A motor's ground shaft end and its key need cover against knocks and rust between our works and the customer, 8,000 times a year. The part is pushed on by hand and pulled off by hand.

Take the mounting face as x = 0, forward negative. The shaft is 19 k6 and ends at x = -40 with a 1 mm chamfer. Its key is 6 mm wide, runs from x = -36 to -4, and its top lies 12 mm from the axis. The key is already fitted.

A flat film disc lies on the motor's pilot at x = -2.8. Its spring tongues will rest on the outside of your part and hold the disc there, so leave the pilot free and give the tongues a hold. The disc will be cut to suit your outside diameter.

Soft TPE takes knocks, grips without scratching the ground seat, and gives the film's tongues something to bite on. The sleeve is moulded over a core, with a wall of 1.1 mm.

The core needs draft, and the draft does the gripping. The bore is 18.6 mm at the closed end and widens by 0.6° a side to 19.4 at the mouth. It starts easily on the shaft, then tightens over about the front 16 mm.

A hump along one side clears the key by at least 0.1 mm on each flank and on top, and the draft widens that to nearly 0.5 at the mouth. It begins ahead of the key and is rounded there.

The hollow is 39.5 mm deep and ends at x = -4, level with the key's rear end and 1.2 mm clear of the pilot. That leaves 3.5 mm free in front of the shaft's tip, so a knock on the end meets air and rubber first.

Against rust the sleeve is not enough by itself. Its mouth stands 0.2 mm off the shaft all round, the hump lets damp air in along the key, and the last 4 mm before the mounting face stay bare. So the whole shaft end and the key, bare part included, are wiped with a thin film of rust-preventive mineral oil before the sleeve goes on. The TPE is an oil-resistant grade, because the common styrenic ones swell in such oil. The sleeve still holds: a taper of 0.6° a side slides off by itself only if friction falls below tan 0.6°, or 0.01, and oiled rubber on steel has far more. The customer wipes the oil off before fitting a coupling or pulley.

The model, in CadQuery:

```python
"""Shaft sleeve, of oil-resistant TPE: it goes on over an oiled shaft end."""

import math
import cadquery as cq

PLASTIC_DRAFT = 0.6
SLEEVE_L = 39.5
SLEEVE_WALL = 1.1
SLEEVE_HUMP = 3
SLEEVE_GRIP = 18.6  # at the bottom
END_D = 19
KEY_B = 6
KEY_H = 6
KEY_SUNK = 3.5
KEY_CHAMFER = 0.3
KEY_FLOOR = END_D / 2 - KEY_SUNK


def tan(degrees):
    return math.tan(math.radians(degrees))


def sleeve_plug(grow):
    """The sleeve's hollow, or with grow its outside; z runs from the hollow's bottom to the mouth, and the hump for the key stands toward +y."""
    lean, end = tan(PLASTIC_DRAFT), SLEEVE_L + 1
    half, top, r, tip = KEY_B / 2 + 0.1 + grow, KEY_FLOOR + KEY_H + 0.1 + grow, SLEEVE_GRIP / 2 + grow, SLEEVE_HUMP + KEY_B / 2
    bottom = tip + half * lean - half * math.hypot(1, lean)
    side = (
        cq.Workplane("YZ")
        .polyline([
            (-1, 0),
            (top - SLEEVE_HUMP * lean, 0),
            (top + (end + 1 - SLEEVE_HUMP) * lean, end + 1),
            (-1, end + 1),
        ])
        .close()
        .extrude(2 * half, both=True)
    )
    hump = (
        cq.Workplane("XZ")
        .moveTo(half, tip)
        .lineTo(half + (end - tip) * lean, end)
        .lineTo(-half - (end - tip) * lean, end)
        .lineTo(-half, tip)
        .threePointArc((0, bottom), (half, tip))
        .close()
        .extrude(-top - 1)
        .intersect(side)
        .faces(">Y")
        .edges()
        .filter(lambda e: e.Center().z < SLEEVE_L)
        .fillet(KEY_CHAMFER + grow)
    )
    plug = (
        cq.Workplane("XZ")
        .polyline([(0, -grow), (r, -grow), (r + (end + grow) * lean, end), (0, end)])
        .close()
        .revolve(360, (0, 0, 0), (0, 1, 0))
        .faces("<Z")
        .edges()
        .fillet(1 + grow)
    )
    return plug.union(hump)


def make_sleeve():
    beyond = cq.Workplane("XY").workplane(offset=SLEEVE_L).rect(2 * END_D, 2 * END_D).extrude(2)
    return sleeve_plug(SLEEVE_WALL).cut(sleeve_plug(0)).cut(beyond)


result = make_sleeve()
```
